This plate runs at up to 400 °C in fluorine plasma to heat a 300 mm wafer, its wafer face 32 mm above its underside (z = 0); 4 mm lower lies a 340 mm ceramic edge ring, whose four round-ended keys for 5 mm slots, one at 0°, reach in to radius 158 mm, and three 3.2 mm lift pins with 4.4 mm heads hang on a 183 mm circle, one at 180°. An 8.05 mm element comes up at (3, ±12), bends to run along x at z = 16 and follows arcs of radius 46 (72–132°), 75 (132–38°) and 142 mm (38–322°), mirrored about x, with 27 mm straights and bends of 12, 14.5 and 33.5 mm between; an 8.08 mm filler and a 13.9 × 4 mm welded cap close it in. Below are an air-filled 60 mm stem with a 52 × 3 mm register, and M10 × 1 guides for 3 mm probes at (−14, ±10); 200 a year.

The plate must spread heat, resist fluorine and weld to its cap and stem, so I turn and mill it in one piece from 6061. It is 344 mm across to carry the edge ring. The seat is 295.5 mm, which grows to 298.3 mm at 400 °C and still hides under the wafer's round edge. A dish 0.03 mm deep makes the wafer bear on the band outside 220 mm.

The slots are 16 mm long, so the plate can grow past the ring's keys. Lift pin holes of 3.5 mm open to 4.5 mm for the top 1.5 mm, which sinks the heads.

The groove is 8 mm wide, a press fit for element and filler, and its round floor bears on half the sheath. A 14 mm seat leaves the cap 0.05 mm a side for a close weld. A boss of 51.85 mm, 2 mm high, centres the stem. The probe wells stop 5 mm below the seat, and each has a 7 mm funnel to catch the tip.

CAD program (CadQuery, mm):

```python
"""Plate."""

import cadquery as cq
from math import asin, atan, cos, degrees, hypot, radians, sin, sqrt

EDGE = 0.5
UNDERSIDE = cq.Plane(origin=(0, 0, 0), xDir=(1, 0, 0), normal=(0, 0, -1))
PLATE_D = 344
PLATE_T = 32
SEAT_D = 295.5  # wafer chuck for plasma: 4.5 under a SEMI M1 wafer of 300 when cold, 2 under it at 400 C
SEAT_H, SEAT_R, ROOT_R = 4, 0.5, 1.5
LEDGE_Z = PLATE_T - SEAT_H
DISH_D, DISH_DEPTH = 220, 0.03
SLOTS, SLOT_W, SLOT_L, SLOT_DEPTH, SLOT_EDGE = 4, 5, 16, 4, 0.3
LIFT_PINS, LIFT_CIRCLE, LIFT_START, LIFT_MOUTH = 3, 183, 180, 4.5
LIFT_D, HEAD_DEPTH, HEAD_CONE = 3.5, 1.5, 118  # each lift pin hangs by its head, below the seat
RELIEF_D, RELIEF_DEPTH = 6, 14  # under each lift pin guide
HEATER_D, HEATER_Z = 8, PLATE_T / 2  # its groove is as wide, and has a round floor
INNER_R, MIDDLE_R, OUTER_R = 46, 75, 142
BEND_R, LINK = 12, 27  # the tightest bend, and the straight between two bends
TAIL_X, TAIL_Y = 3, 12
INNER_TURN, OUTER_TURN = (MIDDLE_R - INNER_R) / 2, (OUTER_R - MIDDLE_R) / 2


def ring_end(centre_r, bend_r):
    """Degrees from the x axis at which a ring ends, so that the bend after it stays TAIL_Y off that axis."""
    return degrees(asin((TAIL_Y + bend_r) / hypot(centre_r, LINK)) + atan(LINK / centre_r))


INNER_FROM = ring_end(INNER_R - BEND_R, BEND_R)
MIDDLE_FROM = 180 - ring_end(INNER_R + INNER_TURN, INNER_TURN)
OUTER_FROM = ring_end(MIDDLE_R + OUTER_TURN, OUTER_TURN)
WAY_OUT = [  # radius, and degrees to the left
    (BEND_R, 90 + INNER_FROM),
    (INNER_R, MIDDLE_FROM - INNER_FROM),
    (INNER_TURN, -180),
    (MIDDLE_R, OUTER_FROM - MIDDLE_FROM),
    (OUTER_TURN, 180),
]
BENDS = [*WAY_OUT, (OUTER_R, 360 - 2 * OUTER_FROM), *reversed(WAY_OUT)]
STRAIGHT_TO = sqrt((INNER_R - BEND_R)**2 + LINK**2 - (TAIL_Y + BEND_R)**2)
GROOVE_FROM = TAIL_X - 1
CAP_SEAT_W = 14
CAP_T = 4
REGISTER_D, BOSS_H = 52, 2
BOSS_D = REGISTER_D - 0.15
PROBES = [(-14, 10), (-14, -10)]
WELL_D, WELL_Z, WELL_MOUTH, WELL_CONE = 3.2, PLATE_T - 5, 7, 60
GUIDE_THREAD = 10
GUIDE_TAPPED, GUIDE_CORE, GUIDE_DRILLED = 12, 9, 15


def polar(length, angle):
    """The vector of this length, at this many degrees from the x axis."""
    return cq.Vector(length * cos(radians(angle)), length * sin(radians(angle)), 0)


def heater_path(x, left=0):
    """The element's way through the plate, from x on one straight to x on the other, or a line to its left."""
    at, heading = cq.Vector(STRAIGHT_TO, TAIL_Y + left, 0), 0
    path = cq.Workplane("XY").moveTo(x, TAIL_Y + left).lineTo(at.x, at.y)
    for n, (radius, angle) in enumerate(BENDS):
        if n:
            at = at + polar(LINK, heading)
            path = path.lineTo(at.x, at.y)
        r = radius - left if angle > 0 else radius + left
        middle = at + polar(2 * r * sin(radians(abs(angle) / 4)), heading + angle / 4)
        at = at + polar(2 * r * sin(radians(abs(angle) / 2)), heading + angle / 2)
        path = path.threePointArc(middle, at)
        heading += angle
    return path.lineTo(x, -TAIL_Y - left).wire()


def across_heater(x):
    """The plane square to the element on its first straight, with y toward the wafer."""
    return cq.Plane(origin=(x, TAIL_Y, 0), xDir=(0, 1, 0), normal=(1, 0, 0))


def heater_groove():
    """The room for element and filler: upright walls, a round floor and round ends."""
    r, depth = HEATER_D / 2, HEATER_Z + BOSS_H
    groove = (
        cq.Workplane(across_heater(GROOVE_FROM))
        .moveTo(-r, -depth)
        .lineTo(r, -depth)
        .lineTo(r, 0)
        .threePointArc((0, r), (-r, 0))
        .close()
        .sweep(heater_path(GROOVE_FROM))
    )
    end = (
        cq.Workplane(across_heater(GROOVE_FROM))
        .moveTo(0, -depth)
        .lineTo(r, -depth)
        .lineTo(r, 0)
        .threePointArc((r * sqrt(0.5), r * sqrt(0.5)), (0, r))
        .close()
        .revolve(180, (0, 0, 0), (0, 1, 0))
    )
    return groove.union(end).union(end.mirror("XZ")).translate((0, 0, HEATER_Z))


def strip(x, width):
    """The outline of a strip that follows the element, with round ends about x."""
    r = width / 2
    first, last = (
        cq.Edge.makeThreePointArc(
            cq.Vector(x, y + r, 0), cq.Vector(x - r, y, 0), cq.Vector(x, y - r, 0)
        )
        for y in (TAIL_Y, -TAIL_Y)
    )
    left = heater_path(x, r).val().Edges()
    right = heater_path(x, -r).val().Edges()
    return cq.Wire.assembleEdges([*left, last, *reversed(right), first])


# The dish is as deep as the wafer sags: the wafer bears on the flat band round it
plate = (
    cq.Workplane("XZ")
    .moveTo(0, 0)
    .lineTo(PLATE_D / 2 - EDGE, 0)
    .lineTo(PLATE_D / 2, EDGE)
    .lineTo(PLATE_D / 2, LEDGE_Z - EDGE)
    .lineTo(PLATE_D / 2 - EDGE, LEDGE_Z)
    .lineTo(SEAT_D / 2 + ROOT_R, LEDGE_Z)
    .tangentArcPoint((SEAT_D / 2, LEDGE_Z + ROOT_R), relative=False)
    .lineTo(SEAT_D / 2, PLATE_T - SEAT_R)
    .tangentArcPoint((SEAT_D / 2 - SEAT_R, PLATE_T), relative=False)
    .lineTo(DISH_D / 2, PLATE_T)
    .lineTo(DISH_D / 2 - DISH_DEPTH, PLATE_T - DISH_DEPTH)
    .lineTo(0, PLATE_T - DISH_DEPTH)
    .close()
    .revolve(360, (0, 0, 0), (0, 1, 0))
)

# Slots for the keys of the chamber's edge ring
slots = (
    cq.Workplane("XY", origin=(0, 0, LEDGE_Z))
    .polarArray(PLATE_D / 2, 0, 360, SLOTS)
    .slot2D(2 * SLOT_L, SLOT_W)
    .extrude(-SLOT_DEPTH)
)
plate = plate.cut(slots)
plate = (
    plate.edges()
    .filter(lambda edge: abs(edge.Center().z - LEDGE_Z) < 0.01 and edge.Length() < SLOT_L)
    .chamfer(SLOT_EDGE)
)

# Lift pin guides, with the seats of the pins' heads
plate = (
    plate.copyWorkplane(cq.Workplane("XY", origin=(0, 0, PLATE_T)))
    .polarArray(LIFT_CIRCLE / 2, LIFT_START, 360, LIFT_PINS)
    .hole(LIFT_MOUTH, HEAD_DEPTH)
)
plate = (
    plate.copyWorkplane(cq.Workplane("XY", origin=(0, 0, PLATE_T - HEAD_DEPTH)))
    .polarArray(LIFT_CIRCLE / 2, LIFT_START, 360, LIFT_PINS)
    .cskHole(LIFT_D, LIFT_MOUTH, HEAD_CONE, PLATE_T)
)

# Underside: reliefs of the lift pin guides, the stem's boss, the cap's seat and the heater groove
plate = (
    plate.copyWorkplane(cq.Workplane(UNDERSIDE))
    .polarArray(LIFT_CIRCLE / 2, LIFT_START, 360, LIFT_PINS)
    .cskHole(RELIEF_D, RELIEF_D + 2 * EDGE, 90, RELIEF_DEPTH)
)
plate = plate.union(cq.Workplane("XY").circle(BOSS_D / 2).extrude(-BOSS_H))
cap_seat = (
    cq.Workplane("XY")
    .add(strip(GROOVE_FROM, CAP_SEAT_W))
    .toPending()
    .extrude(CAP_T + BOSS_H)
    .translate((0, 0, -BOSS_H))
)
plate = plate.cut(cap_seat).cut(heater_groove())

# A lead-in for element and filler
ledge = plate.faces("|Z").filter(lambda face: abs(face.Center().z - CAP_T) < 0.01).val()
plate = plate.newObject(ledge.innerWires()[0].Edges()).chamfer(EDGE)

# Threads for the probe guides, and the thermocouple wells
plate = (
    plate.copyWorkplane(cq.Workplane(UNDERSIDE).workplane(offset=BOSS_H))
    .pushPoints(PROBES)
    .cboreHole(GUIDE_CORE, GUIDE_THREAD, GUIDE_TAPPED, GUIDE_DRILLED)
)
plate = (
    plate.copyWorkplane(cq.Workplane(UNDERSIDE).workplane(offset=BOSS_H - GUIDE_DRILLED))
    .pushPoints(PROBES)
    .cskHole(WELL_D, WELL_MOUTH, WELL_CONE, WELL_Z + BOSS_H - GUIDE_DRILLED)
)

result = plate
```
